Behind each shoulder support of a rolling exercise carriage the user needs something to hold.

- It stands on a flat steel bracket, 62 mm wide, over a 9 mm hole. An M8 bolt comes up through this hole and stands 17 mm proud.
- The back of the shoulder support is an upright plate 65 mm from the hole's centre; a hand must fit between.
- Loads: 670 N straight down when a user leans on a pair, and 300 N sideways at 110 mm above the bracket.
- The hand must not slip off upward when pulling.
- Bare, sweaty hands; wiped daily.
- 800 a year.

I turn this from 6061-T6 aluminium bar and anodise it, which gives a clean grip that bears sweat. It is 133 mm high, enough for a hand.

The shape comes from the grip. The post is 22 mm across at the foot and widens to 28 mm at 90 mm, so a pulling hand tightens on it. The top edge is rounded to 10 mm for the palm. Some 51 mm is left to the plate behind the shoulder support.

The foot is the weakest section, with the thread's hole in it. There 300 N at 110 mm gives 33 N·m and about 32 MPa. The M8 thread is 20 mm deep in a hole of 24 mm, so the bolt's 17 mm engages fully and cannot bottom. No fastening shows from above.

The model, in OpenSCAD:

```openscad
// Post. Tapered hand post, bolted from under the chassis.

$fn = 96;

POST_H = 133;
POST_D = [22, 28];
POST_TAPER = 90;
POST_THREAD = 20;
POST_FILLET = 10;

eps = 0.01;

foot = POST_D[0] / 2;
top = POST_D[1] / 2;

module profile() {
    steps = $fn / 4;
    polygon(concat(
        [[0, 0], [foot, 0], [top, POST_TAPER]],
        [for (i = [0 : steps])
            let (a = 90 * i / steps)
            [top - POST_FILLET + POST_FILLET * cos(a),
             POST_H - POST_FILLET + POST_FILLET * sin(a)]],
        [[0, POST_H]]
    ));
}

module post() {
    difference() {
        rotate_extrude() profile();
        translate([0, 0, -eps]) {
            cylinder(d = 8, h = POST_THREAD + eps);  // M8
            cylinder(d = 6.8, h = POST_THREAD + 4 + eps);
        }
    }
}

post();
```
